The finished coil of a 250 VA control transformer needs a covering that holds the last winding down and insulates it from the earthed steel legs, whose faces stand 32 mm either side of the coil's centre, at a 2.5 kV test. It goes round an even body, 92.9 x 62.5 mm with 14 mm corners and 47.5 mm high, formed by the winding, its edge tapes and the rims of two flanges; the live turns end 5.4 mm short of the top and bottom, and sleeved wires up to 2 mm thick lie in slots of the upper flange that are open at the rim. Once covered, the coil is lowered between the legs and yokes 48 mm apart, varnished with the core and run at up to 120 °C, in 40,000 transformers a year.

Only (64 - 62.5)/2 = 0.75 mm is free between the coil and each leg, and the covering must insulate within that and still let the coil slide in.

Black glass tape is wound on in three plies, straight after the last winding. It bears the heat, and its weave takes up the varnish that later bonds it. The plies make 0.5 mm flat and about 0.55 mm where the layers bow in the core's windows, which leaves 0.2 mm to each leg. A fourth ply would leave about 0.02 mm, too little to lower the coil by hand. The test voltage puts 2.5/0.55 = 4.5 kV/mm on the wrap, to be proved on varnished coils.

The wrap covers the full 47.5 mm, rims included. That keeps its edges 5.4 mm from the live turns, and it closes the open mouths of the flange's slots, so the sleeved wires cannot slip out sideways.

The part in OpenSCAD (millimetres):

```openscad
// Outer wrap.

$fn = 96;

BOBBIN_H = 47.5;
TUBE_L = 61.8;
TUBE_W = 35.1;
TUBE_R = 1.5;
LAYERS = [
    ["Inner primary", 3.1],
    ["Layer insulation", 0.1],
    ["Outer primary", 3.1],
    ["Barrier", 0.5],
    ["Secondary", 5.65],
    ["Outer wrap", 0.5]
];
// the layers bow in the core's windows, and more at the coil's ends, where the leads cross them
SIDE_BOW = 1.1;
END_BULGE = 1.25;

layer = "Outer wrap";
height = BOBBIN_H;
eps = 0.01;

// The thickness of that layer.
function thickness(layer) = LAYERS[search([layer], LAYERS)[0]][1];

// The coil's build beneath that layer.
function build_under(layer, i = 0) =
    LAYERS[i][0] == layer ? 0 : LAYERS[i][1] + build_under(layer, i + 1);

// The coil's outline at that build.
module coil_outline(build) {
    r = TUBE_R + build;
    offset(r = r)
        square([TUBE_L + 2 * END_BULGE * build - 2 * r,
                TUBE_W + 2 * SIDE_BOW * build - 2 * r], center = true);
}

difference() {
    linear_extrude(height = height, center = true)
        coil_outline(build_under(layer) + thickness(layer));
    linear_extrude(height = height + 2 * eps, center = true)
        coil_outline(build_under(layer));
}
```
